Closing one side of a quadcopter's body, this part screens 36 mm square circuit boards from grass and knocks. It stands between two plates 20 mm apart, which screws elsewhere pull together. Measured from the body's centre, the plates' edge runs at x = 25 mm up to y = ±29, then flares to x = 34.5 at y = ±41.5. There the arm roots begin: 23 mm wide, centred on (26.2, ±50.7) and swept 20 degrees from x. The floor plate is 1.5 mm thick and has a round-ended slot, 16 x 2.5 mm, at (19.5, 0). The wall must stay put without screws or rattle, fit either side of the body, be bright, and contain no glass or carbon fibre. The boards sit more than 2 mm above the floor. A year takes 200.

With no screws allowed, the wall is held by its slot and by the plates. A 1.4 mm deep key goes into the floor's slot; small ribs bring its 2.2 mm width to 2.6, a 0.1 mm press. The wall is 19.9 mm high and stands on six ribs of 0.2 mm, so the plates squeeze it by 0.1 mm and it can't rattle. Only the ribs have to crush, which takes little force.

It is a 1.6 mm strip in orange ABS that follows the plates' edge and stops 0.3 mm from the arm roots. It is the same fore and aft, so turning it round fits it to the other side.

A foot joins the key to the wall. It is 1.6 mm thick at its toe and ends at x = 18.1, just outside the boards. Its back slopes at 45 degrees, so the wall prints on its top edge without support, with key and ribs uppermost.

The part in CadQuery (millimetres):

```python
"""Side wall. As it stands on the +x side; z = 0 is its lower edge, from which the ribs and the key hang."""

import math
import cadquery as cq

MOTOR_X, MOTOR_Y = 100, 77.5
ARM_SWEEP = 20
LEAD_IN = 0.3
CRUSH, CRUSH_RIB_R = 0.1, 0.6  # what a printed press fit gives, and the half-round ribs that give it
BAY_H = 20
WAIST = (25, 29)
SHOULDER = (34.5, 41.5)
PLATE_R = 2
SLOT_W = 2.5
SIDE_SLOT_X, SIDE_SLOT_L = 19.5, 16
NECK = (12, 6)
HIP = (66, 12)
ROOT_XS, ROOT_Y, PILLAR_R = (78.5, 88.5), 6.5, 5
ROOT_HALF = ROOT_Y + PILLAR_R
COVER_TIP = 18.5
WALL_T, WALL_PLAY, WALL_END = 1.6, 0.3, 39.5
WALL_RIB_H, WALL_RIB_W, WALL_RIB_YS = 0.2, 0.8, (12, 26, 35)  # crush ribs under its edge, which the root screws squeeze
WALL_H = BAY_H + CRUSH - WALL_RIB_H
KEY_H, KEY_PLAY, KEY_RIB_PITCH, FOOT_H = 1.4, 0.15, 9, 1.6  # a ribbed key is pressed into the lower plate's side slot


def polar(radius, angle):
    return radius * math.cos(math.radians(angle)), radius * math.sin(math.radians(angle))


def arm_place(sx, sy, z=0):
    along, across = polar(1, ARM_SWEEP)
    angle = math.degrees(math.atan2(-sy * across, -sx * along))
    return cq.Location((sx * MOTOR_X, sy * MOTOR_Y, z), (0, 0, angle))


def flank(x):
    """Half the arm's width between neck and hip."""
    return NECK[1] + (x - NECK[0]) * (HIP[1] - NECK[1]) / (HIP[0] - NECK[0])


def beam(start, end, inset=0):
    """The arm's tapered outline from start to end."""
    half = [(start, flank(start)), HIP, (ROOT_XS[0], ROOT_HALF), *([(end, ROOT_HALF)] if end > ROOT_XS[0] else [])]
    return [(x, inset - y) for x, y in half] + [(x, y - inset) for x, y in reversed(half)]


flare = math.atan2(SHOULDER[0] - WAIST[0], SHOULDER[1] - WAIST[1])
outer_end = (WAIST[0] + (WALL_END - WAIST[1]) * math.tan(flare), WALL_END)
inner_end = (outer_end[0] - WALL_T * math.cos(flare), WALL_END + WALL_T * math.sin(flare))
inner_x = WAIST[0] - WALL_T
bend_x, bend_y = WAIST[0] + PLATE_R, WAIST[1] - PLATE_R * math.tan(flare / 2)  # centre of both bend radii
outer_bend, inner_bend = [
    (bend_x - radius * math.cos(flare), bend_y + radius * math.sin(flare)) for radius in (PLATE_R, PLATE_R + WALL_T)
]
key = (SLOT_W - 2 * KEY_PLAY, SIDE_SLOT_L - SLOT_W / 2)
toe = SIDE_SLOT_X - SLOT_W / 2 - KEY_PLAY

# the ends lie against the arm roots
arm = (
    cq.Workplane(cq.Plane(arm_place(1, 1)))
    .polyline(beam(COVER_TIP, ROOT_XS[1], -WALL_PLAY))
    .close()
    .extrude(WALL_H)
)
wall = (
    cq.Workplane("XY")
    .moveTo(WAIST[0], 0)
    .lineTo(WAIST[0], bend_y)
    .tangentArcPoint(outer_bend, relative=False)
    .lineTo(*outer_end)
    .lineTo(*inner_end)
    .lineTo(*inner_bend)
    .tangentArcPoint((inner_x, bend_y), relative=False)
    .lineTo(inner_x, 0)
    .close()
    .extrude(WALL_H)
    .cut(arm)
    .mirror("XZ", union=True)
)

# foot with a 45 degree back
foot = (
    cq.Workplane("XZ")
    .polyline([(toe, 0), (inner_x, 0), (inner_x, FOOT_H + inner_x - toe), (toe, FOOT_H)])
    .close()
    .extrude(SIDE_SLOT_L / 2 + KEY_PLAY, both=True)
)

ribs = (
    cq.Workplane("XY")
    .pushPoints([(0, side * y) for y in WALL_RIB_YS for side in (1, -1)])
    .rect(2 * SHOULDER[0], WALL_RIB_W)
    .extrude(-WALL_RIB_H)
    .intersect(wall.translate((0, 0, -WALL_RIB_H)))
)

key_body = (
    cq.Workplane("XY", origin=(SIDE_SLOT_X, 0, 0))
    .rect(*key)
    .extrude(-KEY_H)
    .faces("<Z")
    .edges()
    .chamfer(LEAD_IN)
)

# crush ribs on the key's flanks and ends
flank_ribs = (
    cq.Workplane("XY", origin=(SIDE_SLOT_X, 0, 0))
    .rarray(SLOT_W + CRUSH - 2 * CRUSH_RIB_R, KEY_RIB_PITCH, 2, 2)
    .circle(CRUSH_RIB_R)
    .extrude(LEAD_IN - KEY_H)
)
end_rib_y = (SIDE_SLOT_L + CRUSH) / 2 - CRUSH_RIB_R
end_ribs = (
    cq.Workplane("XY", origin=(SIDE_SLOT_X, 0, 0))
    .pushPoints([(0, end_rib_y), (0, -end_rib_y)])
    .circle(CRUSH_RIB_R)
    .extrude(LEAD_IN - KEY_H)
)

result = wall.union(foot).union(ribs).union(key_body).union(flank_ribs).union(end_ribs)
```
